On a robot's welding gun, a 4 mm gas tube and a 3 mm electric lead pass over the clamp that holds the grip. They must not drop down beside the clamp, where they could chafe or catch.

- The clamp's top is flat, 54 mm across the grip and 28 mm along it. Its centre is the datum.
- Two M5 screws go down through it, 21 mm to each side of the centre. Their threads can spare about 2 mm of length.
- On one side, the guard should reach at least 60 mm from the centre at the clamp's rear edge.
- On that side the electric lead rises 43 mm out and 20 mm forward of the centre; keep clear of it.
- It must take a 20 N push at its outer end.
- Spatter and dust; 300 a year.

A flat piece under the existing clamp screws does the job, so it is laser-cut from 1.5 mm sheet with no bends. That thickness fits within the screws' spare length. Two 5.5 mm holes, 42 mm apart, match the screws.

The plate covers the clamp's top and runs out on one side to a point at the rear, about 68 mm from the centre. Its front edge stops 36 mm out and then slants back to the point, which keeps the plate away from the rising lead.

The part beyond the clamp is a cantilever about 41 mm long and 28 mm wide at its root. A 20 N push at the point gives 6 x 20 x 41 / (28 x 1.5²) = 78 MPa, well inside what 5052-H32 takes. The corners have 1.5 mm radii so that they don't cut the tube or a hand. The plate is tumbled and anodised.

The model, in CadQuery:

```python
"""Lead guard. A pointed fin on the clamp, which shields the leads."""

import cadquery as cq

CLEAR = {3: 3.4, 4: 4.5, 5: 5.5, 6: 6.6, 8: 9}
SADDLE = 28
SADDLE_WIDTH = 54
CLAMP_SCREWS = 42
GUARD_TIP, GUARD_BASE, GUARD = 69, 36, 1.5

near, far, low = -SADDLE / 2, SADDLE / 2, -SADDLE_WIDTH / 2
result = (
    cq.Workplane("XY")
    .polyline([(low, far), (low, near), (GUARD_BASE, near), (GUARD_TIP + 2, far)])
    .close()
    .extrude(GUARD)
    .edges("|Z")
    .fillet(1.5)
    .faces(">Z")
    .workplane(origin=(0, 0, GUARD))
    .rarray(CLAMP_SCREWS, 1, 2, 1)
    .hole(CLEAR[5])
)
```
